- Landing foot under each motor of a 250 g quadcopter; it takes the knocks of landing on grass or concrete.
- Datum: motor axis at the arm's flat underside, x outward along the arm.
- Arm tip: 3 mm thick, up to 13.8 mm wide between x -4.7 and 7.3, with a waist of about 11 mm at x 0, running to a point at x 12. A V-shaped slot 1.7 mm wide goes through it, point at x 9.2, ends at x 6.6, y ±3.8.
- Motor holes: M2 on a 9 mm circle. Those at 45° and 225° already hold screws with heads 3.5 mm across and 1.2 mm high under the arm. Those at 135° and 315° are free for the foot, and clamp the motor too, so they must stay tight; their screws are M2x6, with heads 4 mm across.
- The aircraft's lowest screw heads hang 3.7 mm below the arm's underside and must clear the ground.
- Load: the whole 2.5 N weight on one foot, plus side scuffs.
- Quantity: 12,000 a year.

TPU takes landing knocks without cracking, and 12,000 a year pay for a mould. The foot is 9.5 mm high, so the lowest screw heads stay 5.8 mm off the ground.

A 2.6 mm sole covers the arm's tip. Below it runs a skid 2.3 mm wide at the ground, with a cross web that spreads to 10 mm at the sole and props it against side scuffs. Both widen upward, so they draw from the tool. A shallow core in the top thins the middle, where sole, skid and web meet. It is 3.6 mm across, which leaves at least 0.65 mm of TPU all round. At 5.4 mm across it would break into the 3.7 mm holes by 0.05 mm and into the pockets for the foot's screw heads by 0.25 mm, and leave a skin of only 0.3 mm beside the sleeves, which may not fill.

A soft seat under a motor screw would creep and let it loosen. So the two fixing holes are 3 mm, for a metal sleeve 1 mm long, in a seat 1.2 mm thick: the screw squeezes the TPU by 0.2 mm, then stops hard. Two 3.7 mm holes clear the other heads.

A V-shaped key, 1.4 mm wide and 2 mm high, stands in the arm's slot and keeps the foot's outer end from shifting under side scuffs.

CAD program (build123d, mm):

```python
"""Foot."""

import functools
import math
from build123d import *

BUTTON_HEAD = 3.5
FRAME_HEAD = 4
FOOT_H = 9.5
CORNER_R = 1
ARM_W = 6.5
CHEVRON = (9.2, 6.6, 3.8)
KEY_W = 1.4
KEY_H = 2
MOTOR_PCD = 9
ARM_TIP = [(-7.2, ARM_W / 2, 2), (-4.7, 6.9), (-2.9, 6.9), (0, 5.5, 2), (3.6, 6.9), (7.3, 6.9), (12, 0)]  # about the motor axis
DRAFT = 1
FOOT_T, SKID_W, GUSSET_T, GUSSET_W = 2.6, 2.3, 1.8, 10
FOOT_SEAT = 1.2
FOOT_CORE = (3.6, 1.4)  # across and deep; leaves 0.65 beside the head pockets
SLEEVE_D = 3
SKID = [(-6, FOOT_H - 1), (-2.3, 0), (4.6, 0), (6.3, 1), (10.6, FOOT_H - 2.4), (10.6, FOOT_H - 1)]


def polar(length, angle, across=0):
    """The point so far along a direction, and so far to its left."""
    c, s = math.cos(math.radians(angle)), math.sin(math.radians(angle))
    return length * c - across * s, length * s + across * c


def flipped(corners, sx=1, sy=-1):
    return [(sx * x, sy * y, *r) for x, y, *r in corners]


def both_sides(half):
    """A whole outline from its half at positive y."""
    return [*half, *flipped([c for c in half if c[1]])[::-1]]


def outline(corners, radius=CORNER_R):
    """A face through the corners, each rounded."""
    points, edges, ends = [Vector(c[0], c[1]) for c in corners], [], []
    for k, corner in enumerate(corners):
        here, r = points[k], corner[2] if len(corner) > 2 else radius
        back, on = (points[k - 1] - here).normalized(), (points[(k + 1) % len(points)] - here).normalized()
        half = math.acos(max(-1, back.dot(on))) / 2
        ends.append((here + back * (r / math.tan(half)), here + (back + on).normalized() * (r / math.sin(half) - r), here + on * (r / math.tan(half))) if r else (here,))
    for before, this in zip([ends[-1], *ends], ends):
        edges.append(Edge.make_line(before[-1], this[0]))
        if len(this) > 1:
            edges.append(Edge.make_three_point_arc(*this))
    face = Face(Wire(edges))
    return face if face.normal_at().Z > 0 else -face


MOTOR_HOLES = [polar(MOTOR_PCD / 2, 45 + 90 * k) for k in range(4)]


def chevron(width):
    """About the motor axis, with x along the arm."""
    point, end, half = CHEVRON
    with BuildSketch() as slot:
        for s in (1, -1):
            SlotCenterPoint(((point + end) / 2, s * half / 2), (point, 0), width)
    return slot.sketch


@functools.cache
def make_foot():
    """About the motor axis, with x along the arm; z is 0 at the ground and FOOT_H at the arm's underside."""
    sole, lean, key = FOOT_H - FOOT_T, math.tan(math.radians(DRAFT)), chevron(KEY_W)
    with BuildPart() as skid:
        with BuildSketch(Plane.XZ):
            add(outline(SKID, 0.3))
        extrude(amount=SKID_W, both=True)
        for s in (1, -1):
            split(bisect_by=Plane((0, s * SKID_W / 2, 0), z_dir=(0, s, -lean)), keep=Keep.BOTTOM)
    with BuildPart() as foot:
        with BuildSketch(Plane.XY.offset(sole)):
            add(outline(both_sides([ARM_TIP[0][:2], ARM_TIP[1], *ARM_TIP[-2:]])))
        extrude(amount=FOOT_T)
        with BuildSketch(Plane.XY.offset(0.8)):
            Rectangle(GUSSET_T - 0.3, SKID_W)
        with BuildSketch(Plane.XY.offset(sole)):
            Rectangle(GUSSET_T, GUSSET_W)
        loft()
        add(skid.part)
        with Locations(*[(x, y, sole) for x, y in MOTOR_HOLES[0::2]]):  # these heads bear on the arm
            Cylinder(BUTTON_HEAD / 2 + 0.1, 3 * FOOT_T, mode=Mode.SUBTRACT)
        with Locations(*[(x, y, 0) for x, y in MOTOR_HOLES[1::2]]):
            Cylinder(SLEEVE_D / 2, 3 * FOOT_H, mode=Mode.SUBTRACT)
            Cylinder(FRAME_HEAD / 2 + 0.05, 2 * (FOOT_H - FOOT_SEAT), mode=Mode.SUBTRACT)
        with Locations((0, 0, FOOT_H)):
            Cylinder(FOOT_CORE[0] / 2, 2 * FOOT_CORE[1], mode=Mode.SUBTRACT)
        with BuildSketch(Plane.XY.offset(FOOT_H)):
            add(key)
        extrude(amount=KEY_H)
    return foot.part


result = make_foot()
```
